Eighteen turns of an induction coil must keep their spacing while it is lifted, tilted and run. Six uprights round the outside do that; this one stands 129.5 degrees from the rear, between two yokes.

Heights are in mm from the cast floor on which it stands. Each turn carries an M10 stud, pointing straight outward from a flat head. The top stud, on a cooling turn, is at 1183. The coil's own follow from 1123.6 down to 205.6, 54 apart. Threads stand 50 out of the heads, and a locking nut takes 13.5 of that. At the heads the yokes' mica pads leave 49 of width; farther out there is more.

A refractory ring lies over everything at 1198. If it settles on the six uprights alone, each bears 7 kN.

Neighbouring turns differ by 133 V, the ends by 2400 V, in a strong 450 Hz field. Yearly need: 60.

The studs are live and at different voltages, so the upright has to be an insulator, and stiff enough to hold the pitch. G10 glass-epoxy is both, and doesn't heat in the field. It is sawn from bar and drilled in a jig.

The bar is 45 wide, 35 deep and 1198 long, from the floor to the ring's underside. The width leaves 2 to the pads on each side. The depth follows from the studs: 50 less 35 leaves 15 for the 13.5 nut.

There are nineteen 11 mm holes on the centre line: one 15 below the top for the cooling turn, then eighteen at 54 pitch, the first 59.4 lower. They give each M10 stud 0.5 all round, for small errors in the wound pitch.

At a hole 34 × 35 mm² remain, so 7 kN gives 5.9 MPa. Both ends are square, since they stand between two flat faces.

CAD program (build123d, mm):

```python
"""Right front stay. Its origin is at mid-height, 599 above the cast floor, on the face that lies against the studs' heads; y points up, z outward."""

from build123d import *

COIL_TUBE = (30, 30, 4, 0)
METRIC = {4: (7, 2.8, 3.2, 0.7, 4.5), 5: (8, 3.5, 4.7, 0.8, 5.5), 6: (10, 4, 5.2, 1, 6.6), 8: (13, 5.3, 6.8, 1.25, 9),
          10: (16, 6.4, 8.4, 1.5, 11), 12: (18, 7.5, 10.8, 1.75, 13.5), 16: (24, 10, 14.8, 2, 18), 20: (30, 12.5, 18, 2.5, 22), 24: (36, 15, 21.5, 3, 26)}
FLOOR_Z = 700
FIRST_POST, POST_STEP = 31.5, 38
COIL_TOP = 1843
COIL_PITCH = 54
BAR_TURNS = 2  # from one 6 m length of tube
END_TURNS, MID_TURNS = 2 * BAR_TURNS, 2 * BAR_TURNS + 1
TURNS = 2 * (END_TURNS + MID_TURNS)
COIL_START = 2.5
COOLING_Z = 1883
STACK_TOP = COOLING_Z + COIL_TUBE[1] / 2
STAY = (45, 35)
STAYS = {"Rear stay": 0, "Right rear stay": FIRST_POST + POST_STEP / 2, "Right front stay": 180 - FIRST_POST - POST_STEP / 2,
         "Front stay": 180, "Left front stay": 180 + FIRST_POST + POST_STEP / 2, "Left rear stay": 360 - FIRST_POST - POST_STEP / 2}
STUD_D = 10


def coil_z(angle):
    """Height of the conductor's middle, so many degrees down the helix."""
    return COIL_TOP - COIL_PITCH * angle / 360


def stud_angles(stay):
    """Where the helix passes a stay."""
    return [a for k in range(TURNS + 1) if COIL_START < (a := stay + 360 * k) < 360 * TURNS - COIL_START]


def clear(thread):
    return METRIC[thread][4]


def plate(wide, high, thick, holes=(), corner=0):
    """A rectangular plate centred on z, from z = 0 up; holes: (x, y, d)."""
    with BuildPart() as flat:
        with BuildSketch():
            RectangleRounded(wide, high, corner) if corner else Rectangle(wide, high)
            for x, y, d in holes:
                with Locations((x, y)):
                    Circle(d / 2, mode=Mode.SUBTRACT)
        extrude(amount=thick)
    return flat.part


STAY_H = STACK_TOP - FLOOR_Z


def stud_heights(name):
    return [COOLING_Z, *map(coil_z, stud_angles(STAYS[name]))]


def stay_holes(name):
    """The rear stay's last hole stays empty, since the coil ends short of it."""
    empty = [coil_z(360 * TURNS)] if name == "Rear stay" else []
    return [(0, z - FLOOR_Z - STAY_H / 2, clear(STUD_D)) for z in stud_heights(name) + empty]


name = "Right front stay"

result = plate(STAY[0], STAY_H, STAY[1], stay_holes(name))
```
